- Drives a 200 kg underwater vehicle at 0.7 m/s for months on one battery, so efficiency comes first. Drag is about 6 N.
- Drive: 150 to 600 rpm, 1.1 N m rated, 2.5 N m peak; a coupling slips at 4.5 N m.
- Datum: the shaft's thrust collar, 24 mm across; x runs aft.
- Shaft: 16 mm to x = 31, then an M8 right-hand thread. A 4 x 30 mm cross pin sits at x = 4.
- A spinner, 64 mm across, screws up against the propeller at x = 34.
- Ahead, the tail skin ends at x = −4 with a radius of 48 mm.
- Room: 400 mm diameter, inside the reach of the fins.
- Sea water and weed; replaceable at sea with hand tools.
- 10 a year.

Little thrust at low speed favours a large, slow propeller with few blades: two, 330 mm across, with 220 mm of pitch. At 0.7 m/s and 20% slip it turns at about 240 rpm, well inside the motor's range.

Nylon powder printing makes the twisted, cambered blades without a mould, and a spare costs little. At 2.5 N m the thrust is at most about 2π x 2.5 / 0.22 = 71 N, or 36 N a blade. Acting 76 mm outside the hub on a root of about 34 x 8 mm, it gives about 16 MPa, which PA12 bears. Blades thin to 1.6 mm at the tip, with a trailing edge of 0.8 mm.

The hub tapers from 46 to 32 mm radius, in line with tail and spinner. A 4.3 mm slot, 6.3 mm deep, drops over the cross pin; at 4.5 N m the pin presses with about 7 MPa. The propeller is left-handed, so going ahead tightens the spinner.

The model, in CadQuery:

```python
"""Propeller. Z is the brief's x: it runs aft from the collar's aft face, where the hub seats. HUB_S and DRIVE_PIN_S count from the vehicle's nose."""

import math
import cadquery as cq

STOCK_D = 16
PIN_D = 4
PIN_L = 30
DRIVE_PIN_S = 3083
HUB_S, HUB_L, HUB_R = 3079, 34, (46, 32)
PROP_R = 165
PROP_PITCH = 220
BLADE = ((31, 30, 9), (60, 44, 6.5), (95, 48, 4.6), (130, 40, 3.2), (155, 26, 2.2), (PROP_R, 14, 1.6))  # radius, chord, thickness
BLADE_CAMBER, BLADE_EDGE = 0.04, 0.8


FOIL_STATIONS = [(1 - math.cos(math.pi * k / 12)) / 2 for k in range(13)]


def half_thickness(x):
    """Of a four-digit section that is 1 thick, at the share x of its chord."""
    return 5 * (0.2969 * x ** 0.5 - 0.126 * x - 0.3516 * x ** 2 + 0.2843 * x ** 3 - 0.1036 * x ** 4)


def blade_section(side, r, chord, thickness):
    """A cambered four-digit section, set to the pitch, with its back toward the nose."""
    face, back = ([(chord * (0.5 - x), way * (thickness * half_thickness(x) + BLADE_EDGE / 2 * x) - 4 * BLADE_CAMBER * chord * x * (1 - x))
                   for x in FOIL_STATIONS] for way in (1, -1))
    plane = cq.Plane(origin=(side * r, 0, HUB_L / 2), xDir=(0, side * 2 * math.pi * r, -PROP_PITCH), normal=(side, 0, 0))
    return (
        cq.Workplane(plane)
        .spline(face[:0:-1] + back, parameters=list(range(2 * len(back) - 1)))
        .close()
        .val()
    )


screw = (
    cq.Workplane("YZ")
    .polyline([(0, 0), (HUB_R[0], 0), (HUB_R[1], HUB_L), (0, HUB_L)])
    .close()
    .revolve(360, (0, 0, 0), (0, 1, 0))
)
for side in (1, -1):
    blade = cq.Solid.makeLoft([blade_section(side, *row) for row in BLADE])
    screw = screw.union(cq.Workplane(obj=blade))

bore = cq.Workplane("XY").circle((STOCK_D + 0.3) / 2).extrude(HUB_L)
pin_slot = cq.Workplane("XY").box(PIN_D + 0.3, PIN_L + 1, DRIVE_PIN_S - HUB_S + PIN_D / 2 + 0.3, centered=(True, True, False))

result = screw.cut(bore).cut(pin_slot)
```
